Two 10 mm aluminium side plates, 76 mm apart, form the forearm of a bomb disposal robot, and this part ties their lower edges together so that the forearm resists up to 229 N m of twist. Along the forearm from the elbow's axis, an 85 mm gear unit that hangs below the plates' edges ends at 187 mm, and the wrist's drum begins at 256 mm; between them a 48 mm motor passes 5 mm above the plates' lower edges. A plastic rest pad is held from below by one M4 screw at 199 mm, midway between the plates, and 60 forearms are built a year.

The motor leaves only 5 mm, so this has to be flat sheet. I take 4 mm of 6061-T6, flush with the plates' lower edges, which keeps 1 mm under the motor.

It fills the free length, from 193 to 250 mm, with 6 mm to the gear unit and to the drum. It is 76 mm wide, to fit between the plates, and is welded to both.

With the plates and the web above, it closes a box of about 86 x 72 mm. The twist puts 229,000 / (2 × 86 × 72) = 18.5 N on each millimetre of weld, or under 5 MPa in the sheet, so 57 mm of length is plenty.

The laser cuts the outline. One M4 thread for the rest pad is tapped through afterwards, and its screw must not stand out above the sheet, because the motor is right there.

The part in OpenSCAD (millimetres):

```openscad
// Forearm bottom web.

$fn = 96;
eps = 0.01;

FORK_Y = 38;
WEB_T = 4;
FOREARM_WEBS = [[141, 250], [193, 250]];
REST_SCREWS = [109, 199];  // along x

module drill(d, depth) {
    translate([0, 0, -eps])
        cylinder(d = d, h = depth + 2 * eps);
}

module web(span) {
    translate([span[0], -FORK_Y, 0])
        cube([span[1] - span[0], 2 * FORK_Y, WEB_T]);
}

difference() {
    web(FOREARM_WEBS[1]);
    translate([REST_SCREWS[1], 0, 0])
        drill(4, WEB_T);
}
```
